Please draw the carrier for the left tail lamp of a utility vehicle. Five are needed each year.

The only structure nearby is a frame rail, 50 mm wide, that ends just inboard of the lamp. Datum is the rail's lower rear corner on its outer side. The lamp's centre lies 140 mm outboard and 34 mm above it, and the lamp's housing seats on a vertical face 1 mm behind the rail's end. Two 4.8 mm tapping screws, 72 mm either side of the centre, go in from behind the vehicle, and the lead passes through at the centre. Lamp and housing weigh 0.25 kg; allow for jolts of five times the weight. Leave the rail's rear end itself free, since another piece sits there.

The lamp hangs well out from its support, so a flat strip would flutter. I fold 2 mm S235 into an angle, 244 mm long: a vertical face 58 mm high for the housing and a flange 50 mm deep that stiffens it.

Only the flange continues inboard, as a tongue 42 mm wide that lies under the full width of the rail and is welded there. The vertical face stops 28 mm short of the rail, which leaves its end free.

The tongue is the weak section. Carrier and lamp together weigh about 0.67 kg; at five times that, 33 N on about 143 mm bend it by 4.7 N m, or roughly 170 MPa. That is acceptable in S235, but nobody should stand on it. The screws cut their own thread in 3.8 mm holes, and a 12 mm hole passes the lead.

CAD program (OpenSCAD, mm):

```openscad
/*
Left lamp carrier.

The finished part's origin lies on the housing's seat, straight below the lamp's centre and level with the rail's underside.
x points inboard, y forward, z up; the datum, the rail's lower rear corner on its outer side, is at (140, 1, 0).
*/

$fn = 96;

SIDES = [1, -1];  // right, left
PILOT = 3.8;
BEAM_Z = 690;  // underside of the frame rail, from the ground
RAIL_X = 245;
TAIL_LAMP = [410, -426, 724];
TAIL_LAMP_SCREW = 72;
eps = 0.01;


function arc(centre, r, from, to, steps = 24) =
    [for (k = [0:steps]) let (a = from + (to - from) * k / steps) centre + r * [cos(a), sin(a)]];


// A box between these faces.
module block(x0, x1, y0, y1, z0, z1) {
    translate([x0, y0, z0])
        cube([x1 - x0, y1 - y0, z1 - z0]);
}


// Holes along y; a centre is (x, z).
module holes(start, end, d, centres = [[0, 0]]) {
    for (c = centres)
        translate([c[0], start - eps, c[1]])
            rotate([-90, 0, 0])
                cylinder(d = d, h = end - start + 2 * eps);
}


// Bent sheet along x: an upright and a foot with their outer faces at y = 0 and z = bottom, r is the inner radius.
module fold(start, end, top, bottom, depth, t, r) {
    bend = [t + r, bottom + t + r];
    translate([start, 0, 0])
        rotate([90, 0, 90])
            linear_extrude(height = end - start)
                polygon(concat(
                    [[0, top]],
                    arc(bend, r + t, 180, 270),
                    [[depth, bottom], [depth, bottom + t]],
                    arc(bend, r, 270, 180),
                    [[t, top]]
                ));
}


module right_lamp_carrier() {
    difference() {
        union() {
            fold(-112, 132, 56, -2, 50, 2, 2);
            block(RAIL_X - 25 - TAIL_LAMP[0], -112 + 1, 8, 50, -2, 0);  // runs 1 into the foot
        }
        holes(0, 2, PILOT, [for (k = SIDES) [k * TAIL_LAMP_SCREW, TAIL_LAMP[2] - BEAM_Z]]);
        holes(0, 2, 12, [[0, TAIL_LAMP[2] - BEAM_Z]]);
    }
}


mirror([1, 0, 0])
    right_lamp_carrier();
```
